Closing the underside of a 20 x 8.3 mm see-through servo case, this cover meets the layer above at z 5.6, measured from the centre of the base with x toward the motor; that layer has a recess 0.35 mm in from its outside and 0.55 mm high, in which 2.4 mm posts stand round the screws. It steadies a 6 mm motor at x 5.825 with its foot at z 0.8, lets two 0.45 mm wires out toward -x, and keeps a 10.4 x 6.3 mm board, centred at x -3.55 with its underside at z 5.6, from dropping; 1 mm screws enter from below at x ±8.9, y ±3.05, and their 1.9 x 0.75 mm heads may not stand below the base. A flat lead of three 0.75 mm cores leaves on edge at x -10, centred at z 2.6, and will be tugged, while a tongue from above, 1.04 mm wide at z 3.73 and 1.23 at z 5.6, closes its exit; make 300,000 a year.

The lead decides most of this part. It is pressed in from above, so its exit is an open slot, 0.85 mm wide at the foot and leaning 3 degrees a side. The mould halves can then shut on each other along it, and no side slide is needed. Behind it, two cheeks carry two pairs of beads 0.6 mm apart. They squeeze each core by 0.15 mm and take a tug into floor and end wall.

I mould it in transparent toughened polystyrene with a 0.9 mm floor. That drops to 0.7 mm under the motor, which keeps 0.1 mm of air below it. The cradle has 0.12 mm of play, because it only steadies the motor, and a 2.8 mm opening for the wires.

The corners are notched 0.8 mm deep, so the 0.75 mm screw heads stay above the base. Ribs on the long walls stop 0.1 mm below the board, so the seam always closes first. A 0.45 mm lip enters the recess above.

CAD program (CadQuery, mm):

```python
"""Bottom cover. A tray with the motor's cradle, ledges for the board, notches for the screw heads, and the lead's slot and clamp."""

import math
import cadquery as cq

LENGTH = 20
WIDTH = 8.3
LOWER_SEAM = 5.6
WALL = 0.9
THIN_WALL = 0.7  # under the motor and over the screw heads
CORNER_R, EDGE_R, BLEND_R, FLOOR_R = 0.6, 0.3, 0.25, 0.15
DRAFT = 0.6
FINE_LEAD_IN = 0.15  # where a wall or bearing is too small for more
END_PLAY = 0.1  # under the board and the motor and over the lip, so that the seam always closes
LIP_T, LIP_H, LIP_PLAY = 0.35, 0.45, 0.05  # the lip and its recess, which locate this cover on the layer above
REBATE_H = LIP_H + END_PLAY
SCREW_X, SCREW_Y = 8.9, 3.05
POST_R = 1.2
SCREW_HOLE = 1.05
NOTCH_X, NOTCH_Y, NOTCH_H, NOTCH_R, NOTCH_PAD_R = 7.6, 1.75, 0.8, 2.0, 1.9  # corner notches for the screw heads
RIB_T, RIB_Y = 0.8, 2.76  # side ribs that keep the board from dropping
WIRE_GAP, CRADLE_R = 2.8, 0.45  # opening in the motor's cradle and its blend into the walls
OUTPUT_X = -5.9
INNER_X = OUTPUT_X + 4.3
OUTER_X = INNER_X + 4.2
MOTOR_X = OUTER_X + 3.225  # the motor's axis; the three before it are gear axes
MOTOR_D = 6
MOTOR_CHAMFER = 0.5
CRADLE_PLAY = 0.12
RIBS_X = (OUTPUT_X, OUTPUT_X + 2, 0.4)
CORE_D = 0.75
LEAD_W = 3 * CORE_D
LEAD_Z, LEAD_SLOT = 2.6, 0.85  # the lead stands on edge in its slot
SLOT_Z = LEAD_Z - LEAD_W / 2
SLOT_LEAN = 3  # degrees a side: the halves of the mould shut on each other along the slot's edges
CLAMP_L, CLAMP_W, CLAMP_Z = 3.0, 2.5, 4.2  # strain relief: two cheeks behind the slot
BEADS_X, BEAD_R, BEAD_GAP = (-8.6, -7.6), 0.3, 0.6  # two pairs of beads in it squeeze the lead by a fifth


def screw_places():
    """The four corners, each with its x pointing away from the middle."""
    return [
        cq.Location((end * SCREW_X, side * SCREW_Y, 0), (0, 0, 90 - 90 * end))
        for end in (-1, 1)
        for side in (-1, 1)
    ]


def room_outline(inset, post_r):
    """The case's plan, drawn in by inset, less the four screw posts."""
    return (
        cq.Sketch()
        .rect(LENGTH - 2 * inset, WIDTH - 2 * inset)
        .push(screw_places())
        .circle(post_r, mode="s")
        .reset()
        .vertices()
        .fillet(BLEND_R)
        .reset()
    )


def bay_outline():
    """The room below the board, which ends at the motor's cradle."""
    start = WALL - LENGTH / 2
    return (
        cq.Sketch()
        .push([((start + MOTOR_X) / 2, 0)])
        .rect(MOTOR_X - start, WIDTH - 2 * WALL)
        .push(screw_places())
        .circle(POST_R, mode="s")
        .push([(MOTOR_X, 0)])
        .circle(MOTOR_D / 2 + WALL, mode="s")
        .reset()
        .vertices("not >X")
        .fillet(BLEND_R)
        .reset()
        .vertices(">X")
        .fillet(CRADLE_R)
        .reset()
    )


def lip():
    """The tongue that stands on a seam, with its lead-in; the room inside is cut afterwards."""
    return (
        cq.Workplane("XY", origin=(0, 0, LOWER_SEAM))
        .placeSketch(room_outline(LIP_T + LIP_PLAY, POST_R + LIP_PLAY))
        .extrude(LIP_H)
        .faces(">Z")
        .edges()
        .chamfer(FINE_LEAD_IN)
    )


def slot_outline():
    """The lead's slot as seen from the end of the case, from its foot up through the lip."""
    side = [
        (LEAD_SLOT / 2 + (z - SLOT_Z) * math.tan(math.radians(SLOT_LEAN)), z)
        for z in (SLOT_Z, LOWER_SEAM + REBATE_H)
    ]
    return side + [(-y, z) for y, z in side[::-1]]


def pocket():
    """A drafted room with a rounded floor, from the top of the lip down."""
    return (
        cq.Workplane("XY", origin=(0, 0, LOWER_SEAM + LIP_H))
        .placeSketch(bay_outline())
        .extrude(WALL - LOWER_SEAM - LIP_H, taper=DRAFT)
        .faces("<Z")
        .edges()
        .fillet(FLOOR_R)
    )


def motor_pocket(play, length):
    """The room for one end of the motor, which lies at z = 0."""
    r = (MOTOR_D + play) / 2
    wide = r + length * math.tan(math.radians(DRAFT))
    return (
        cq.Workplane(obj=cq.Solid.makeCone(r, wide, length))
        .faces("<Z")
        .edges()
        .chamfer(MOTOR_CHAMFER - END_PLAY)
    )


floor = cq.Workplane("XY", origin=(0, 0, WALL))

cover = (
    cq.Workplane("XY", origin=(0, 0, LOWER_SEAM))
    .placeSketch(cq.Sketch().rect(LENGTH, WIDTH).vertices().fillet(CORNER_R).reset())
    .extrude(-LOWER_SEAM, taper=DRAFT)
    .faces("<Z")
    .edges()
    .fillet(EDGE_R)
)
cover = cover.union(lip()).cut(pocket())

ribs = (
    floor.pushPoints([(x, side * (RIB_Y + WALL / 2)) for x in RIBS_X[::2] for side in (-1, 1)])
    .rect(RIB_T, WALL)
    .extrude(LOWER_SEAM - END_PLAY - WALL, taper=DRAFT, combine=False)
)
cover = cover.union(ribs)

notch_pads = (
    cq.Workplane("XY", origin=(0, 0, WALL))
    .rarray(2 * SCREW_X, 2 * SCREW_Y, 2, 2)
    .circle(NOTCH_PAD_R)
    .extrude(NOTCH_H + THIN_WALL - WALL)
    .intersect(cq.Workplane("XY").box(LENGTH - WALL, WIDTH - WALL, LOWER_SEAM))
)
cover = cover.union(notch_pads)

cover = cover.cut(motor_pocket(CRADLE_PLAY, LOWER_SEAM).translate((MOTOR_X, 0, THIN_WALL)))
wire_opening = (
    cq.Workplane("XY", origin=(MOTOR_X - MOTOR_D / 2, 0, LOWER_SEAM + LIP_H))
    .rect(MOTOR_D / 2, WIRE_GAP)
    .extrude(WALL - LOWER_SEAM - LIP_H, taper=DRAFT)
)
cover = cover.cut(wire_opening)

notches = (
    cq.Workplane("XY")
    .rarray(2 * (NOTCH_X + 2 * NOTCH_R), 2 * (NOTCH_Y + 2 * NOTCH_R), 2, 2)
    .rect(4 * NOTCH_R, 4 * NOTCH_R)
    .extrude(NOTCH_H)
    .edges("|Z")
    .fillet(NOTCH_R)
)
cover = cover.cut(notches)
cover = (
    cover.copyWorkplane(cq.Workplane(cq.Plane((0, 0, NOTCH_H), (1, 0, 0), (0, 0, -1))))
    .rarray(2 * SCREW_X, 2 * SCREW_Y, 2, 2)
    .cskHole(SCREW_HOLE, SCREW_HOLE + 2 * FINE_LEAD_IN, 90)
)

# The clamp takes the pull on the lead into the floor and the end wall; its beads taper at the top, where the lead is pressed in
clamp_l = CLAMP_L - WALL / 2
clamp = (
    cq.Workplane("XY", origin=(CLAMP_L - LENGTH / 2 - clamp_l / 2, 0, WALL))
    .rect(clamp_l, CLAMP_W)
    .extrude(CLAMP_Z - WALL, taper=DRAFT)
)
slot = cq.Workplane("YZ", origin=(-LENGTH / 2, 0, 0)).polyline(slot_outline()).close().extrude(CLAMP_L)
beads = (
    cq.Workplane("XY", origin=(0, 0, WALL))
    .pushPoints([(x, side * (BEAD_GAP / 2 + BEAD_R)) for x in BEADS_X for side in (-1, 1)])
    .circle(BEAD_R)
    .extrude(CLAMP_Z - WALL)
    .faces(">Z")
    .edges()
    .chamfer(BEAD_R - END_PLAY)
)
cover = cover.union(clamp).cut(slot).union(beads)

result = cover
```
